An oval piston in a foundry and washdown gripper needs a ring that holds 4 to 8 bar from either side. The groove's floor measures 55 x 39 mm and the groove is 4 mm wide; the polished bore round it is 60 x 44 mm. The piston moves 13 mm at about 65 mm/s, greased. Drag matters: at 4 bar only 345 N remains above the return springs to move everything. The ring is stretched over the piston's rim when fitted. One goes into each gripper, 400 a year, and heat and cleaning agents rule out ordinary rubber.

FKM stands the heat and most cleaners, though not strong alkalis, and stretches enough to go over the rim. The ring is compression moulded in its oval shape, so it lies in the groove without being forced round the ends.

A solid ring squeezed across its whole width would drag. I give this one a back 1.5 mm thick and three narrow lips, each with a 0.4 mm flat at its tip. The two outer lips lean toward the ends of the ring and stand 0.25 mm past the bore, so they bend instead of being crushed. Pressure from either side pushes the lip that faces it against the wall. The middle lip passes the bore line by only 0.1 mm and barely touches.

The ring is 3.8 mm wide, which leaves 0.2 mm in the groove. Its drag has to be measured at 4 bar.

The part in CadQuery (millimetres):

```python
"""Piston seal."""

import math
import cadquery as cq

BORE_L, BORE_W = 60, 44  # polished to Ra 0.4
GROOVE_DEPTH = 2.5
LIP_TIP, LIP_GAP, LIP_SHOULDER = 0.4, 0.2, 0.2  # each lip's flat, the gap between roots, and the step outside the outer roots
MIDDLE_LIP_GRIP = 0.1
PISTON_SEAL_W, PISTON_SEAL_BACK, PISTON_SEAL_GRIP = 3.8, 1.5, 0.25


def triple_lip(back, root, face, grip, width):
    """Section (radius, height) of a ring that runs on face. The outer lips lean toward their ends and bend; the middle one barely touches."""
    way, base = math.copysign(1, face - root), (width - 2 * LIP_SHOULDER - 2 * LIP_GAP) / 3
    points = [(root, width), (back, width), (back, 0), (root, 0)]
    for k in (-1, 0, 1):
        root_z, tip_z = width / 2 + k * (base + LIP_GAP), width / 2 + k * (width - LIP_TIP) / 2
        tip = face + way * (grip if k else MIDDLE_LIP_GRIP)
        points += [(root, root_z - base / 2), (tip, tip_z - LIP_TIP / 2), (tip, tip_z + LIP_TIP / 2), (root, root_z + base / 2)]
    return points


PISTON_SEAL_BACK_R = BORE_W / 2 - GROOVE_DEPTH


def round_the_oval(section):
    """Carries a section (radius, height) round the bore's two ends and two straights."""
    straight = BORE_L - BORE_W
    side = cq.Workplane("YZ", origin=(-straight / 2, 0, 0)).polyline(section).close().extrude(straight)
    end = (
        cq.Workplane("YZ", origin=(straight / 2, 0, 0))
        .polyline(section)
        .close()
        .revolve(180, (0, 0, 0), (0, -1, 0))
    )
    half = side.union(end)
    return half.union(half.rotate((0, 0, 0), (0, 0, 1), 180))


section = triple_lip(PISTON_SEAL_BACK_R, PISTON_SEAL_BACK_R + PISTON_SEAL_BACK, BORE_W / 2, PISTON_SEAL_GRIP, PISTON_SEAL_W)

result = round_the_oval(section)
```
